- Job: the pressure wall and running surface for an air cylinder's piston.
- Measured from one end face: the two end caps bear on the ends at 0 and 116.9 mm. Their spigots are 62.9 mm in diameter and 6 mm long, with an O-ring groove that begins 1.5 mm from the cap face.
- The piston seal runs in a 63 H9 bore; its free diameter is 63.8 mm, and it enters from the end.
- Four 8 mm tie rods pass outside, centred on a 56 mm square, and clamp the ends with 35 kN in all.
- Switches outside must sense a magnet on the piston.
- Pressure: 15 bar proof; air trapped near the ends may peak at 42 bar.
- The shop cannot hone. It needs 30,000 a year.

With no honing in house, the bore has to come finished. Cylinder tube in 6063-T6 is sold honed to H9 and hard anodised, and aluminium lets the magnet's field through. The shop saws it, faces it to 116.9 mm and chamfers it.

The 2.5 mm wall gives 68 mm outside, 1.6 mm clear of the tie rods. Trapped air at its peak gives a hoop stress of 4.2 × 63 / (2 × 2.5) = 53 MPa. Clamping matters more. At the chamfered mouth only 374 mm² is left, so 35,000 / 374 = 94 MPa.

Each mouth opens to 64.4 mm, wider than the free piston seal, so the lip is not cut on the way in. The lead-in is 1.5 mm long and ends where the cap's O-ring groove begins, which leaves the O-ring on full bore.

CAD program (FreeCAD, mm):

```python
"""Barrel."""

import FreeCAD as App
import Part
from FreeCAD import Vector

BORE, BARREL_D, STROKE = 63, 68, 75
TRAVEL = STROKE + 0.5  # the middle of the stroke's tolerance, +1/0
BARREL_MOUTH, BARREL_LEAD = 64.4, 1.5  # lead-in, wider than the free seals
SPIGOT_H = 6
PISTON_W = 27
BUMPER_T = 1.2
BARREL_L = TRAVEL + PISTON_W + 2 * (SPIGOT_H + BUMPER_T)


def half_section(*corners):
    """The face of a round feature, from (diameter, z) corners."""
    points = [Vector(d / 2, 0, z) for d, z in corners]
    return Part.Face(Part.makePolygon(points + points[:1]))


barrel = half_section((BARREL_MOUTH, 0), (BARREL_D, 0), (BARREL_D, BARREL_L), (BARREL_MOUTH, BARREL_L),
                      (BORE, BARREL_L - BARREL_LEAD), (BORE, BARREL_LEAD)).revolve(Vector(0, 0, 0), Vector(0, 0, 1), 360)

result = barrel
Part.show(result)
```
